The lead of a servo leaves through its end wall and must bear a 20 N pull there without loading the solder joints. Design the piece that holds it.

Datum: the wall's outer face, at the lead's centre. The lead is flat: three wires side by side, 3.9 x 1.3 over all. It passes between two jaws, an aluminium wall above and a plastic cover below, which close to a gap 2.4 high and 5.6 wide, centred on the lead. The wall is 2.4 thick. Behind it there is room 6.7 wide, from 1.2 below the lead's centre to 3.7 above, where the circuit board lies.

Outside, the servo's 29 mm body has to tip through a 30 mm opening in a 3 mm tray, lead end first, so stay short and low. The cover's underside is 2.2 below the lead's centre. Oil and grease are possible; 20,000 a year.

A squeezed rubber piece can seal round the lead, hold it and spare it a sharp edge, all in one. NBR stands oil and grease, and it is moulded to shape.

The neck is 2.9 high for a gap of 2.4, so closing the cover squeezes it by 0.5. Inside, two pairs of ribs, 0.15 high, bite into the lead's flat faces. The grip is estimated at 25 N and has to be tested.

The grommet itself is held by a flange behind the wall, 6.4 wide and 1 thick. It reaches 2.4 above the lead's centre, twice as high as the wall's lower edge, so that it resists being pulled through. It stays 1.3 below the board.

The boot outside is only 2 long and 3 high, because it has to tip through the tray with the body. The neck is 2.5 long, which gives the 2.4 wall 0.1 of play.

The model, in build123d:

```python
"""Grommet. The bottom cover squeezes its neck against the case's end wall, so that two pairs of ribs bite into the flat lead, and its flange stands up behind that wall.
The boot is short and low, to pass a frame's cut-out. Its origin is on the case's outer face"""

from build123d import *

CASE_Z = 3.4
FLOOR = 1
LIP_PLAY = 0.05
LEAD_WALL = 2.4  # the end wall is the upper jaw of the lead's clamp
WIRE_D = 1.3
NOTCH_W, NOTCH_Z, GROMMET_SQUEEZE, GRIP_RIB, GRIP_RIB_R = 5.6, FLOOR, 0.5, 0.15, 0.3  # the clamp holds the lead with about 25 N
FLANGE_W, FLANGE_T, FLANGE_Z, BOOT_W, BOOT_H, BOOT_L = 6.4, 1, 4.6, 6.6, 3, 2
LEAD_Z = (NOTCH_Z + CASE_Z) / 2


def lead_slot():
    """The lead's way through the grommet, less the ribs."""
    with BuildPart() as slot:
        with BuildSketch(Plane.XZ.offset(-BOOT_L)):
            SlotOverall(3 * WIRE_D, WIRE_D)
        extrude(amount=BOOT_L + LEAD_WALL + 2 * LIP_PLAY + FLANGE_T)
        with BuildSketch(Plane.YZ):
            with Locations((-LEAD_WALL / 2, 0)):
                with GridLocations(LEAD_WALL / 2, WIRE_D + 2 * (GRIP_RIB_R - GRIP_RIB), 2, 2):
                    Circle(GRIP_RIB_R)
        extrude(amount=NOTCH_W / 2, both=True, mode=Mode.SUBTRACT)
    return slot.part


neck = LEAD_WALL + 2 * LIP_PLAY
with BuildPart() as grommet:
    with BuildSketch(Plane.XZ):
        RectangleRounded(BOOT_W, BOOT_H, 0.6)
    with BuildSketch(Plane.XZ.offset(-BOOT_L)):
        RectangleRounded(NOTCH_W, BOOT_H, 1.4)
    loft()
    with BuildSketch(Plane.XZ):
        Rectangle(NOTCH_W, CASE_Z - NOTCH_Z + GROMMET_SQUEEZE)
    extrude(amount=neck)
    with BuildSketch(Plane.XZ.offset(neck)):
        with Locations((0, (NOTCH_Z + FLANGE_Z) / 2 - LEAD_Z)):
            RectangleRounded(FLANGE_W, FLANGE_Z - NOTCH_Z, 0.3)
    extrude(amount=FLANGE_T)
    add(lead_slot(), mode=Mode.SUBTRACT)

result = grommet.part
```
